- Carries belt drive into the wave generator of a robot's wrist gear.
- Stations run from the shaft's inner end, outward.
- Inner bearing: 5 × 10 × 4 mm, at 0 to 4 mm.
- Wave generator: 8 mm bore, 17 to 28.5 mm, with a 2 mm cross-pin hole at 19.5 mm.
- Outer bearing: 8 × 16 × 5 mm, at 28.5 to 33.5 mm. Its fixed housing ends at 34.5 mm.
- Both bearings and the generator go on from the inner end.
- Belt: HTD 3M, 6 mm wide, at 36.5 to 42.5 mm. The motor pulley has 36 teeth, the ratio is 1:1, and it guards the belt's outer edge.
- A cover lies at 45 mm.
- Peak torque 1.0 N m, reversing, at 3,000 rpm; greased inside the gear. 300 a year.

There is little length between the outer bearing and the cover, so shaft and pulley are one piece. That needs no hub, key or end screw, and the whole is 43 mm long.

The diameters grow from the inner end: 5 mm, 8 mm, then a 10 mm collar against the outer bearing. Everything can therefore slide on from one side. The collar also holds the pulley's flange 0.5 mm off the fixed housing.

The rim has 36 teeth and one 1 mm flange on the inner side, since the motor pulley guards the other.

A 2 mm cross hole takes the pin that drives the generator. It is the weakest section: 1.0 N m gives about 10 MPa of shear in a plain 8 mm shaft, and about 13 with the hole. I choose 7075-T6 for the thin journals. The shaft is turned, toothed on the mill, cross drilled and anodised.

The model, in CadQuery:

```python
"""J5 input shaft. Its inner end lies at Z = 28.5, and Z runs outward."""

import math
import cadquery as cq


def on_circle(angles, diameter):
    return [(diameter / 2 * math.cos(math.radians(a)), diameter / 2 * math.sin(math.radians(a))) for a in angles]


LEAD_IN = 0.5
PLAY = 0.02
HTD_3M = dict(pitch=3, line=0.38, groove=1.9, deep=1.25, tip=0.3, flank=10)
J5_BELT = dict(form=HTD_3M, teeth=36, high=8, lip=1)
PULLEY_RIM = 2.5

GEAR_CUP, GEAR_THICK = 20, 6.5
FACE = 30.5
GENERATOR = (14, 15)
PIN = 2
CAP_BEARING = dict(bore=8, wide=5)
TAIL = dict(bore=5, wide=4)
LIP = 1
SMALL_ABUT = 2
TOP = FACE + GEAR_CUP + GEAR_THICK
PULLEY = TOP + CAP_BEARING["wide"] + 1.5 * LIP


def arcs(rounds):
    """Each round of an outline, as x, y, radius and the angles at which the outline enters and leaves it."""
    normals = [math.atan2(b[1] - a[1], b[0] - a[0]) - math.acos((a[2] - b[2]) / math.dist(a[:2], b[:2])) for a, b in zip(rounds, (*rounds[1:], rounds[0]))]
    out = []
    for (x, y, r), a, b in zip(rounds, (normals[-1], *normals), normals):
        sweep = (b - a) % math.tau if r > 0 else -((a - b) % math.tau)
        out.append((x, y, r, a, a + sweep))
    return out


def outline(rounds, z=0.0):
    spots = [[(x + r * math.cos(t), y + r * math.sin(t)) for t in (a, (a + b) / 2, b)] for x, y, r, a, b in arcs(rounds)]
    wire = cq.Workplane("XY", origin=(0, 0, z)).moveTo(*spots[-1][2])
    for start, middle, end in spots:
        wire = wire.lineTo(*start).threePointArc(middle, end)
    return wire.close()


def outside_radius(form, teeth):
    return teeth * form["pitch"] / math.tau - form["line"]


def groove(form, teeth, turn=0):
    """The rounds of one HTD groove: a round root, flared flanks, and a radius on the tip to each side."""
    r, half, tip = outside_radius(form, teeth), form["groove"] / 2, form["tip"]
    root, tips = r - form["deep"] + half, r - tip
    aside = form["flank"] + math.degrees(math.asin((half + tip - root * math.sin(math.radians(form["flank"]))) / tips))
    before, after = on_circle((turn - aside, turn + aside), 2 * tips)
    return [(*before, tip), (*on_circle([turn], 2 * root)[0], -half), (*after, tip)]


form, teeth = J5_BELT["form"], J5_BELT["teeth"]

# From the tail journal to the pulley, whose flange is inboard.
tail, r = (TAIL["bore"] - PLAY) / 2, (CAP_BEARING["bore"] - PLAY) / 2
neck, collar = (TAIL["bore"] + SMALL_ABUT) / 2 - LEAD_IN / 2, (CAP_BEARING["bore"] + SMALL_ABUT) / 2
end, shoulder, abuts = FACE - TAIL["wide"] / 2, FACE + TAIL["wide"] / 2, TOP + CAP_BEARING["wide"]
flange = round(outside_radius(form, teeth) + PULLEY_RIM)
rim = PULLEY + J5_BELT["lip"]

section = [
    (0, end),
    (tail - LEAD_IN, end),
    (tail, end + LEAD_IN),
    (tail, shoulder),
    (neck, shoulder),
    (r, shoulder + 2 * LIP),
    (r, abuts),
    (collar, abuts),
    (collar, PULLEY),
    (flange, PULLEY),
    (flange, rim),
    (0, rim),
]
shaft = cq.Workplane("XZ").polyline(section).close().revolve(360, (0, 0), (0, 1))

toothed = [spot for k in range(teeth) for spot in groove(form, teeth, 360 * k / teeth)]
pulley = outline(toothed, rim).extrude(J5_BELT["high"] - J5_BELT["lip"])

pin_station = FACE + (GENERATOR[1] + GEAR_CUP) / 2
cross_hole = cq.Workplane("YZ", origin=(0, 0, pin_station)).circle(PIN / 2).extrude(30, both=True)

result = shaft.union(pulley).cut(cross_hole)
```
